The shaft of a 3000 rpm servo motor carries its magnet core and drives the machine and an encoder. Datum: the machine's face, z rearward, in mm.

- Output: 14 h6, plain, z -32 to -7. At the tip 245 N across and 80 N inward; 6 N·m peak.
- Lip seal for a 17 shaft, z -5.8 to 1.2.
- Bearing 6003 (17 bore), z 3 to 13, held both ways, circlip in front. Bearing 6201 (12 bore), z 119 to 129.
- Core: bore 20, z 25 to 105, with a 2 plate at each end. It may be 1 short, and its tongue is 3.9 wide, reaching in to radius 8.4. A disc spring and M16 × 1 nut clamp it with 3.7 kN.
- Encoder coupling at z 132: sprung tang 3.07 wide, 3.4 long, which should bear at its tip only. The tang lies at right angles to the core's tongue: the encoder's zero is tied to the magnets through it.
- 12,000 a year.

Bending is worst at the 14 mm step: 245 × 25 / 269 = 23 MPa. Plain C45 is ample, so the fits decide the shape. It is turned on centres, the seal's track is hardened and the fits are ground.

The seal track is 16.92, so the front bearing slides over it before it meets its 17.008 seat. A shoulder 21 across and a circlip groove hold that bearing both ways.

A 25 collar stops the core at the front. The core's seat is 20.02, a light press. It ends at z 106, 1 short of the rear plate's face, so the nut still clamps a short core. A groove 4 wide takes the tongue. If the press fit let go, 6 N·m would load the tongue with only about 6 MPa.

The rear end has a slot 3 wide and 3.5 deep, at right angles to the tongue's groove, so the encoder's zero suits the magnets. Its mouth is opened to 3.3 for the first 1.9, so only the tang's tip bears.

CAD program (FreeCAD, mm):

```python
"""Shaft."""

import FreeCAD as App
import Part
from FreeCAD import Vector

EDGE = 0.5  # lead-in chamfers
FRONT_BEARING = (17, 35, 10, 22.8)  # 6003: bore, outside, width, inner ring
FRONT_BEARING_Z = 3
FRONT_SEAT_END = FRONT_BEARING_Z + FRONT_BEARING[2]
KEYWAY_W = 4
REAR_BEARING = (12, 32, 10, 18.4)  # 6201
REAR_BEARING_Z = 119
STACK_Z, SHEET, SHEETS = 25, 0.5, 160
STACK = SHEET * SHEETS
STACK_END = STACK_Z + STACK
STACK_PLAY = 0.5  # the core is two stacks, and each comes out up to one sheet long or short
ROTOR_BORE = 20
PLATE_T = 2
SHAFT_TIP, SHAFT_D, SHAFT_STEP = -32, 14, -7
SEAL_TRACK_D, TIGHT = 16.92, 0.008  # the track is h11, and passes freely through the bearing; journals are k5
SHAFT_GROOVE = (16.2, 1.1)  # DIN 471, 17 mm shaft
ABUTMENT_D, SHAFT_COLLAR_D, SHAFT_COLLAR_W, CORE_SEAT_D = 21, 25, 3, ROTOR_BORE + 0.02  # the core is pressed on
SHAFT_COLLAR_END = STACK_Z - PLATE_T
CORE_SEAT_END = STACK_END + PLATE_T - 2 * STACK_PLAY
NUT_THREAD = 16
NUT_RELIEF = (14.4, 2)
KEYWAY_FLOOR, KEYWAY_START = 8.2, STACK_Z + 0.3
SHAFT_END, DRIVE_SLOT, SLOT_RELIEF = 132, (3, 3.5), (3.3, 1.9)  # width (H9), depth; the wider mouth leaves the coupling's tangs free but for their tips
FRONT_CENTRE, REAR_CENTRE = (3, 2.6), (8, 6.9)  # 60 degree centre holes: mouth, depth; the rear one keeps 3.4 of whole cone under the slot


def section(points):
    """Half a section through the axis, as (radius, z)."""
    corners = [Vector(r, 0, z) for r, z in points]
    return Part.Face(Part.makePolygon(corners + corners[:1]))


JOURNALS = (FRONT_BEARING[0] + TIGHT, REAR_BEARING[0] + TIGHT)
SHAFT_COLLAR_Z = SHAFT_COLLAR_END - SHAFT_COLLAR_W
THREAD_START = CORE_SEAT_END + NUT_RELIEF[1]


def shaft_front(grind=0.0):
    """The shaft's outline from its tip to the collar; grind is the stock on the ground diameters."""
    end, track, journal = SHAFT_D / 2 + grind, SEAL_TRACK_D / 2 + grind, JOURNALS[0] / 2 + grind
    return [(SHAFT_D / 2 - EDGE, SHAFT_TIP), (end, SHAFT_TIP + EDGE + grind), (end, SHAFT_STEP), (track - grind - EDGE, SHAFT_STEP), (track, SHAFT_STEP + 1.4 + 2 * grind),
            (track, FRONT_BEARING_Z), (journal, FRONT_BEARING_Z + EDGE), (journal, FRONT_SEAT_END), (ABUTMENT_D / 2, FRONT_SEAT_END),
            (ABUTMENT_D / 2, SHAFT_COLLAR_Z), (SHAFT_COLLAR_D / 2, SHAFT_COLLAR_Z), (SHAFT_COLLAR_D / 2, SHAFT_COLLAR_END)]


def shaft_rear(grind=0.0):
    """The same from its rear end to the collar."""
    journal, thread, seat = JOURNALS[1] / 2 + grind, NUT_THREAD / 2, CORE_SEAT_D / 2
    return [(journal - grind - EDGE, SHAFT_END), (journal, SHAFT_END - EDGE - grind), (journal, REAR_BEARING_Z), (thread - 0.7, REAR_BEARING_Z), (thread, REAR_BEARING_Z - 0.7),
            (thread, CORE_SEAT_END), (seat - EDGE, CORE_SEAT_END), (seat + grind, CORE_SEAT_END - EDGE - grind), (seat + grind, SHAFT_COLLAR_END), (SHAFT_COLLAR_D / 2, SHAFT_COLLAR_END)]


def groove(root, z, width):
    """A groove's section, from its root diameter outward."""
    return section([(root / 2, z), (root / 2 + 1.5, z), (root / 2 + 1.5, z + width), (root / 2, z + width)])


def revolve(face):
    """A full turn about the shaft's axis."""
    return face.revolve(Vector(0, 0, 0), Vector(0, 0, 1), 360)


shaft = revolve(section([(0, SHAFT_TIP + FRONT_CENTRE[1]), (FRONT_CENTRE[0] / 2, SHAFT_TIP), *shaft_front(), *shaft_rear()[-2::-1],
                         (REAR_CENTRE[0] / 2, SHAFT_END), (0, SHAFT_END - REAR_CENTRE[1])]))
shaft = shaft.cut(revolve(groove(SHAFT_GROOVE[0], FRONT_BEARING_Z - SHAFT_GROOVE[1], SHAFT_GROOVE[1])))
shaft = shaft.cut(revolve(groove(NUT_RELIEF[0], CORE_SEAT_END, NUT_RELIEF[1])))

r = KEYWAY_W / 2
a, b = Vector(-r, KEYWAY_FLOOR, KEYWAY_START), Vector(r, KEYWAY_FLOOR, KEYWAY_START)
c, d = Vector(r, KEYWAY_FLOOR, THREAD_START), Vector(-r, KEYWAY_FLOOR, THREAD_START)
keyway = Part.Wire([
    Part.Arc(a, Vector(0, KEYWAY_FLOOR, KEYWAY_START - r), b).toShape(),
    Part.LineSegment(b, c).toShape(),
    Part.Arc(c, Vector(0, KEYWAY_FLOOR, THREAD_START + r), d).toShape(),
    Part.LineSegment(d, a).toShape(),
])
shaft = shaft.cut(Part.Face(keyway).extrude(Vector(0, KEYWAY_W, 0)))

for width, depth in (DRIVE_SLOT, SLOT_RELIEF):
    shaft = shaft.cut(Part.makeBox(NUT_THREAD, width, 2 * depth, Vector(-NUT_THREAD / 2, -width / 2, SHAFT_END - depth)))

result = shaft.removeSplitter()
Part.show(result)
```
